A removable shelf for a see-through drying cabinet; air must pass through it. Datum: shelf centre, underside of the plate.

1. It slides on two ledges, 236.4 mm apart at their inner edges. The rail walls beside them are 252.4 mm apart.
2. A lip hangs 6 mm above each ledge and reaches in to 116.2 mm from the centre line.
3. The ledges' front ends lie 166.5 mm ahead of the datum. The shelf must stop there when pushed home. A rear pane stands 180 mm behind the datum.
4. Each lip has two 6 mm holes, 121.5 mm from the centre line, 25 mm ahead of the datum and 35 mm behind it. A shelf that tips while being drawn out must catch in them. Lifting its front frees it.
5. Load: 100 N, spread.
6. It is washed in water and neutral detergent.
7. Make 6,000 a year.

Contents must stay visible and a dropped bottle should not shatter the shelf, so it is clear polycarbonate, injection moulded. The plate is 251 x 340 x 4 mm, which leaves 0.7 mm to each rail wall and 10 mm to the rear pane.

Thirty 8 mm holes pass air. Seven cross ribs, 3.5 mm deep, run between and beside the hole rows and stop 1.7 mm short of the ledges. Across a hole row, 100 N over 240 mm gives 3 N m: about 7 MPa and 3.3 mm of sag. Without the ribs it would sag 5 mm.

Lugs under the front corners land on the ledges' ends. Near the rear edge, two barbs 1.5 mm high run 0.5 mm below the lips. Their steep front faces catch in the lip holes about 130 or 190 mm out, if the rear has lifted by then. Holes, ribs and barbs all lie along the mould's pull.

CAD program (CadQuery, mm):

```python
"""Shelf."""

import cadquery as cq

DRAFT = 0.5
SHELF, SHELF_T, SHELF_HOLE, SHELF_PITCH, SHELF_COUNT = (251, 340), 4, 8, (46, 50), (5, 6)
SHELF_RIB_X, SHELF_RIB_H, CROSS_RIB = 55, 3.5, (233, 2.4)       # the cross ribs end between the ledges
BACK_STOP, BACK_STOP_AT = (8, 3), (119.5, -168)     # lugs under the front corners land on the ledges' ends
BARB = (2.5, 4, 1.5)
BARB_AT = (121.5, 162)

plate = (
    cq.Workplane("XY", origin=(0, 0, SHELF_T))
    .placeSketch(cq.Sketch().rect(*SHELF).vertices().fillet(3))
    .extrude(-SHELF_T, taper=1)
)
long_ribs = (
    cq.Workplane("XY")
    .rarray(2 * SHELF_RIB_X, 1, 2, 1)
    .rect(2, SHELF[1] - 2)
    .extrude(-SHELF_RIB_H, taper=2)
)
cross_ribs = (
    cq.Workplane("XY")
    .rarray(1, SHELF_PITCH[1], 1, SHELF_COUNT[1] + 1)
    .rect(*CROSS_RIB)
    .extrude(-SHELF_RIB_H, taper=2)
)
holes = (
    cq.Workplane("XY")
    .rarray(*SHELF_PITCH, *SHELF_COUNT)
    .circle(SHELF_HOLE / 2)
    .extrude(SHELF_T, taper=1)
)
back_stops = (
    cq.Workplane("XY")
    .pushPoints([(s * BACK_STOP_AT[0], BACK_STOP_AT[1]) for s in (-1, 1)])
    .rect(*BACK_STOP)
    .extrude(-SHELF_RIB_H, taper=DRAFT)
)

shelf = plate.union(long_ribs).union(cross_ribs).cut(holes).union(back_stops)
for s in (-1, 1):
    barb = (
        cq.Workplane("YZ", origin=(s * BARB_AT[0], BARB_AT[1], SHELF_T))
        .polyline([(0, 0), (BARB[1], 0), (0.6, BARB[2]), (0, BARB[2])])
        .close()
        .extrude(BARB[0] / 2, both=True)
    )
    shelf = shelf.union(barb)

result = shelf
```
